A carriage couples a dispenser's rack to the piston of a throwaway tip, over 50 mm of travel and with up to 33 N; 20,000 a year. Origin: the axis at the top of the piston's head, x toward the button, z toward the back. The head, 7 mm across, enters from the front; its neck, 4.2 mm across, spans x −8 to −5.4. The housing guides the carriage by two ribs 2.3 mm apart, their front faces at z 6.7. The rack, 7.2 mm wide, seats at z −11.6 with a 2.2 mm screw at x 19. A locking lever, 6.8 mm wide at its hub, turns on a 2 mm pin at x 5.8, z −3.5. Its heel works on a humped leaf, 21.2 × 6.8 × 0.5 mm, centred at x 5.8 with its front face at z 3.6. When no tip is in, the lever's 9.2 mm wide keel, back face z −12.8, must be stopped just past closed.

Five neighbours meet here, and the piece slides on polycarbonate, so it is moulded in nylon: a channel 28 mm long and nearly 10 mm wide, open to the front, with cheeks about 1 mm thick.

The lower end wall is the fork. It is 2.3 to 2.5 mm thick in the 2.6 mm neck, so it drives the piston both ways with little play, and its points are tapered to find the neck.

The rack pushes about 10 mm in front of the piston's axis. At 33 N that is 330 N mm, which presses the fork's end toward the back. A skid 0.2 mm high there runs 0.1 mm off the ribs and limits the tilt. A 2 mm fin between the ribs guides it sideways.

The pin presses into 1.98 mm holes in both cheeks. The floor has ledges for the leaf's ends and room behind for its hump to give. The cheeks' front edges stop the keel after 0.45 mm.

The part in FreeCAD (millimetres):

```python
"""Carriage. Origin on the axis at the top of the piston's head."""

import math

import FreeCAD as App
import Part
from FreeCAD import Vector

FINE_DRAFT = 0.6
PLAY = 0.15  # on each side of a moulded running fit
STROKE = 50
BOSS_D = 4.4
PILOT_D = 1.8
PIN_HOLE = 1.98
SOCKET_X = 19 + STROKE
CARRIAGE_W, CARRIAGE_BACK, FIN_W = 9.8, 6.4, 2
SKID_L, SKID_W, SKID_H = 3, 5, 0.2  # behind the fork; on the housing's guide it keeps a dose from tilting the carriage
RACK_X, RACK_W, RACK_TOP, RACK_BOTTOM = 88, 7.2, -11.6, -14.5
LEVER_X = 5.8
LEVER_Z = -3.5
KEEL_Z = -10.8
KEEL_T = 1.5
CLICK_Z = 3.6
CLICK_L = 21.2
CLICK_W = 6.8
CLICK_T = 0.5
PISTON_HEAD_R = 3.5
NECK_R = 2.1
NECK = (-8, -5.4)


def wall(x, y, z, draft=FINE_DRAFT):
    """A block between the limits x and y at height z[0], which widens by the draft on its way to z[1]."""
    grow = abs(z[1] - z[0]) * math.tan(math.radians(draft))
    wires = []
    for at, g in zip(z, (0, grow)):
        x0, x1, y0, y1 = x[0] - g, x[1] + g, y[0] - g, y[1] + g
        wires.append(Part.makePolygon([Vector(x0, y0, at), Vector(x1, y0, at), Vector(x1, y1, at),
                                       Vector(x0, y1, at), Vector(x0, y0, at)]))
    return Part.makeLoft(wires, True, True)


def post(x, y, z, d, draft=FINE_DRAFT):
    """A round post or hole of diameter d at height z[0], which widens by the draft on its way to z[1]."""
    high = z[1] - z[0]
    cone = Part.makeCone(d / 2, d / 2 + abs(high) * math.tan(math.radians(draft)), abs(high),
                         Vector(x, y, z[0]), Vector(0, 0, high))
    return cone.rotated(Vector(x, y, 0), Vector(0, 0, 1), 90)


def rod(x, r):
    """A cylinder along X."""
    return Part.makeCylinder(r, x[1] - x[0], Vector(x[1], 0, 0), Vector(-1, 0, 0))


def cradle(x, r):
    """A round seat on the axis with a drafted way in from the front."""
    return [rod(x, r), wall(x, (-r, r), (0, -25))]


half, inner, screw = CARRIAGE_W / 2, RACK_W / 2, RACK_X - SOCKET_X
start, end, floor = NECK[0] + 0.07, screw + 1.2, PISTON_HEAD_R + 0.05
leaf, leaf_w = (LEVER_X - CLICK_L / 2 - PLAY, LEVER_X + CLICK_L / 2 + PLAY), (-CLICK_W / 2 - 0.1, CLICK_W / 2 + 0.1)

carriage = wall((start + 0.2, end), (0.2 - half, half - 0.2), (RACK_BOTTOM, CARRIAGE_BACK))
carriage = carriage.cut(wall((NECK[1] - 0.05, end + 1), (-inner, inner), (floor, -16)))
carriage = carriage.cut(cradle((start - 1, NECK[1] + 1), NECK_R + 0.05))

# The rack's boss, the guide fin with its skid, and the seat of the lever's leaf
carriage = carriage.fuse(wall((screw - 0.6, screw + 0.6), (-inner - 0.5, inner + 0.5), (RACK_TOP, floor + 1)))
carriage = carriage.fuse(post(screw, 0, (RACK_TOP, CARRIAGE_BACK), BOSS_D)).removeSplitter()
carriage = carriage.cut(post(screw, 0, (RACK_TOP + 10, RACK_TOP - 1), PILOT_D - 0.15))
carriage = carriage.fuse(wall((start + 1, end - 1), (-FIN_W / 2, FIN_W / 2),
                              (CARRIAGE_BACK + 2.5, CARRIAGE_BACK - 1), 0))
carriage = carriage.fuse(wall((start + 1, start + 1 + SKID_L), (-SKID_W / 2, SKID_W / 2),
                              (CARRIAGE_BACK + SKID_H, CARRIAGE_BACK - 1), 0)).removeSplitter()
carriage = carriage.cut(wall(leaf, leaf_w, (CLICK_Z + CLICK_T, floor - 0.1), 0))
carriage = carriage.cut(wall((leaf[0] + 1, leaf[1] - 1), leaf_w, (CLICK_Z + CLICK_T + 1, floor), 0))

# The fork is pointed, so that it finds the piston's neck; with no tip in, the cheeks stop the lever's keel
stop = LEVER_Z + KEEL_Z + KEEL_T + 0.45
points = [(start - 1, -10), (start - 1, -20), (LEVER_X + 9, -20), (LEVER_X + 7.3, stop + 1), (0, stop + 1), (-2, stop),
          (NECK[1] - 0.2, stop), (start + 1.5, -14), (start + 0.9, -14)]
outline = Part.makePolygon([Vector(x, -10, z) for x, z in points + points[:1]])
carriage = carriage.cut(Part.Face(outline).extrude(Vector(0, 20, 0)))
carriage = carriage.cut(Part.makeCylinder(PIN_HOLE / 2, 12, Vector(LEVER_X, -6, LEVER_Z), Vector(0, 1, 0)))

result = carriage.removeSplitter()
Part.show(result)
```
